One bar across the shoulders carries both arms of a serving robot, and with them its trays. 60 a year, indoors.

Datum: the top of the mast's head plate, on the mast's axis; x is to the left, y to the back. The plate is 68 × 42 mm, with M6 threads at x = ±25, y = ±12, and 5 mm dowels standing 6 mm proud at (25, 0) and (−25, 2). The neck's bracket lies on top of the bar and shares those screws.

Each arm ends in a flat lug with two 10.02 mm holes, 40 mm apart and level. Their middle is at x = ±182.6, y = −2, 10 mm above the plate. The lugs' faces are turned 7°, so that the arms toe in. Each arm brings 80 N down and 20 N m of pitch, and must not tilt: the tray's edge is 480 mm ahead.

The bar goes in sideways through a 74 mm armhole centred on y = −4, 10 mm above the plate. A cable socket 16 mm wide is glued on top near each end, at y = −20.

Tilt decides here, not strength. The bar is 60 × 20 mm flat 6061-T6. Its diagonal of 63 mm passes the armhole, and its top is a flat seat for the neck's bracket and the sockets. Under 20 N m the 149 mm from plate to lug twists by 0.05°, less than half a millimetre at the tray's edge.

It is sawn with both ends mitred at 7°, so the toe-in comes from the saw and needs no extra pieces. Holes are drilled, tapped and reamed in a jig.

Each end has two M8 threads that reach 22 mm in. Plain 9 mm lug holes would let an arm settle 1.4° out, or 12 mm at the tray. So each thread starts in a reamed seat, 9.98 mm wide and 7 mm deep, for a hollow dowel that also fits the lug. The seat leaves 5 mm of bar above and below. The rear hole runs in at 7° toward the bar's back edge, which leaves 2.4 mm behind its seat and 1.5 mm behind the thread's end; the arm's pitch presses up and down, where the bar is thicker.

Over the mast there are four 6.6 mm holes and two 5.08 mm dowel holes; the pair is offset, so a bar turned round still drops onto the dowels, but its screw holes then miss their threads by 2 mm.

The model, in build123d:

```python
"""Shoulder bar. It is drawn where it stands in the robot: z = 0 is the floor, and the top of the mast's head plate is at z = 1212."""

from build123d import *

SIDES = (1, -1)  # left, right
CLEAR = {3: 3.4, 4: 4.5, 5: 5.5, 6: 6.6, 8: 9}  # ISO 273 medium clearance holes
PITCH = {3: 0.5, 4: 0.7, 5: 0.8, 6: 1, 8: 1.25}
DOWEL_FREE = 5.08
SHOULDER_Y = -4
SHOULDER_Z = 1222
ARM_X, ARM_TOE = 199, 7  # each arm's plane turns in toward the hand
CORE_D = 20
LUG_T = 6
LUG_PITCH = 40
LUG_THREAD = 22
LUG_DOWEL_SEAT = 9.98
LUG_DOWEL_DEPTH = 7
SHOULDER_BAR = (60, 20)
BAR_SCREWS = [(x, y) for x in (25, -25) for y in (12, -12)]
BAR_DOWELS = [(25, 0), (-25, 2)]
MAST_TOP_Z = SHOULDER_Z - SHOULDER_BAR[1] / 2


def arm_place(side):
    return Pos(side * ARM_X, 0, 0) * Rot(0, 0, -side * ARM_TOE)


def facing(at, along):
    """A place whose z points along a direction."""
    return Plane(at, z_dir=along).location


def bore(place, d, depth, above=0.0):
    """A round hole in the piece that is being built, from a place down its z."""
    with Locations(place * Pos(0, 0, above)):
        Cylinder(d / 2, depth + above, align=(Align.CENTER, Align.CENTER, Align.MAX), mode=Mode.SUBTRACT)


def tapped(place, d, depth):
    """A blind tapped hole, drilled three pitches deeper than its thread."""
    bore(place, d, depth)
    bore(place, d - PITCH[d], depth + 3 * PITCH[d])


def turned(*outline):
    """A round piece from its half section, as (diameter, z)."""
    with BuildPart() as piece:
        with BuildSketch(Plane.XZ):
            Polygon(*[(d / 2, z) for d, z in outline], align=None)
        revolve(axis=Axis.Z)
    return piece.part


def lug_screws(side, x=-CORE_D / 2):
    """On the lug's outer face, or further in; z points outward."""
    return [arm_place(side) * facing((side * x, SHOULDER_Y + way * LUG_PITCH / 2, SHOULDER_Z), (side, 0, 0)) for way in SIDES]


with BuildPart() as bar:
    with Locations((0, SHOULDER_Y, SHOULDER_Z)):
        Box(2 * ARM_X, *SHOULDER_BAR)
    for side in SIDES:
        ends = lug_screws(side, -CORE_D / 2 - LUG_T)
        split(bisect_by=Plane(ends[0]), keep=Keep.BOTTOM)
        for place in ends:
            tapped(place, 8, LUG_THREAD)
            add(place * turned((0, 0), (LUG_DOWEL_SEAT, 0), (LUG_DOWEL_SEAT, -LUG_DOWEL_DEPTH), (0, -LUG_DOWEL_DEPTH - 0.3 * LUG_DOWEL_SEAT)), mode=Mode.SUBTRACT)
    for x, y in BAR_SCREWS:
        bore(Pos(x, y, MAST_TOP_Z + SHOULDER_BAR[1]), CLEAR[6], SHOULDER_BAR[1])
    for x, y in BAR_DOWELS:
        bore(Pos(x, y, MAST_TOP_Z + SHOULDER_BAR[1]), DOWEL_FREE, SHOULDER_BAR[1])

result = bar.part
```
